What stops a toy's leg from sliding off its pivot? That is your part. The pivot is a plain steel pin, 2 mm in diameter, with a 0.2 mm chamfer at its end. It carries a plywood plate with a 2.3 mm hole. Taking the plate's outer face as datum when it sits in the middle of its play, the pin ends 3.5 mm further out.

The plate needs 0.5 mm of free play on your side. There is nothing to measure with, so a child must get it right by eye or by feel. The part goes on by hand, with no tool and no more than 100 N. The pin has no groove or thread to hold on to.

In use the plate rubs sideways against it with about 0.6 N, at room temperature and sometimes on a warm windowsill. It is the outermost thing on the toy, so fingers meet it. Allow for 120,000 a year.

The pin is plain, so the part has to hold by grip alone, and a child has to be able to push it on. Polyethylene is soft enough for a real interference: a 1.92 mm bore on the 2 mm pin. I expect about 50 N to fit it.

The length sets the play. At 3 mm, a collar pushed until it is flush with the pin's end stands 0.5 mm off the plate, so a fingertip is the only gauge needed.

An outside diameter of 5.2 mm covers the plate's 2.3 mm hole by 1.45 mm all round and leaves a wall of 1.6 mm to keep up the squeeze. The bore is chamfered 0.3 mm at both ends to start on the pin. The outside tapers by 1° to leave the mould, and the smaller end is rounded 0.4 mm for fingers.

Polyethylene relaxes when warm. The grip left after that may be only about 2 N, which is still over the rub, but it has to be tested.

The part in CadQuery (millimetres):

```python
"""Collar. Its wide end faces the plate and lies on z = 0, which is 0.5 mm out from the plate's outer face; z points outward along the pin."""

import cadquery as cq

PRESS_D = 1.92  # polyethylene bores that are pushed onto plain wire by hand
DRAFT = 1
MOUTH = 0.3  # lead-in of moulded bores
COLLAR_D = 5.2
COLLAR_LENGTH = 3


def rims(moulding, diameter):
    return moulding.edges("%CIRCLE").filter(lambda rim: abs(rim.radius() - diameter / 2) < 0.001)


bore = PRESS_D

ring = (
    cq.Workplane("XY")
    .circle(COLLAR_D / 2)
    .extrude(COLLAR_LENGTH, taper=DRAFT)
    .faces(">Z")
    .edges()
    .fillet(0.4)
    .faces(">Z")
    .workplane(origin=(0, 0, COLLAR_LENGTH))
    .hole(bore)
)
ring = rims(ring, bore).chamfer(MOUTH)

result = ring
```
